- Job: on a rail cart, support the long edge of a lift-off steel floor plate between two cross members, and take one of its hold-down screws.
- Datum: the floor plate's edge, at the middle of the bay.
- The floor plate is 10 mm thick. The fixed deck starts 3 mm outside its edge, with its underside at the same level.
- The cross members leave 211 mm clear along the edge. Their tops are level with the deck's underside.
- The screw is a countersunk M10 × 25, 35 mm in from the edge and 42.7 mm along from the bay's middle. Its place may shift a little with welding.
- Load: the edge strip's share of 273 kN/m², as the cart's whole 10 t may stand on 600 × 600 mm of the floor plate. The cross members carry the heavy loads.
- The shop welds the frame and paints it afterwards.
- 480 a year.

The ledge has to bridge a 3 mm gap, reach both cross members and give a screw its thread. A flat strip does all three, so I laser-cut it from 8 mm S235.

It is 211 long, to fill the bay and be welded to the members at both ends. Its 85 mm width puts 55 under the floor plate and 27 under the fixed deck, where it is welded too. Even if the strip alone carried all the load above it from end to end, the bending stress would be 0.273 × 211² / 8 / (8² / 6) = 142 N/mm², and S235 yields at 235.

The M10 hole lies 22.5 mm off the strip's centreline, which leaves 20 mm from its centre to the inner edge. Eight millimetres of thread is enough for a screw that only holds the plate down. The hole is drilled and tapped through the floor plate after welding, so the two line up whatever the weld has pulled.

CAD program (CadQuery, mm):

```python
"""Hatch ledge; the hatch is the lift-off floor plate. x runs along its edge and y inward from it.
The origin is the middle of the strip, 12.5 inside that edge, on one face."""

import cadquery as cq

HATCH_W = 1000
HATCH_L = 1140
HATCH_SCREW_PITCH, HATCH_SCREW_IN = 310, 28
HATCH_SCREW_XS = [(k - 1.5) * HATCH_SCREW_PITCH for k in range(4)]
HATCH_SCREW_YS = [(k - 1.5) * (HATCH_L - 2 * HATCH_SCREW_IN) / 3 for k in range(4)]
BAY_PITCH = 276
LEDGE_W, LEDGE_LAP = 85, 55
CROSS_B = 65
RIB_T = 8


def flat_bar(length, width, thickness):
    return cq.Workplane("XY").rect(length, width).extrude(thickness)


LEDGE_X = HATCH_W / 2 - LEDGE_LAP + LEDGE_W / 2
LEDGE_HOLE = (HATCH_SCREW_YS[2] - BAY_PITCH / 2, LEDGE_X - HATCH_SCREW_XS[-1])

ledge = (
    flat_bar(BAY_PITCH - CROSS_B, LEDGE_W, RIB_T)
    .faces(">Z")
    .workplane(origin=(0, 0, 0))
    .pushPoints([LEDGE_HOLE])
    .hole(10)  # M10
)

result = ledge
```
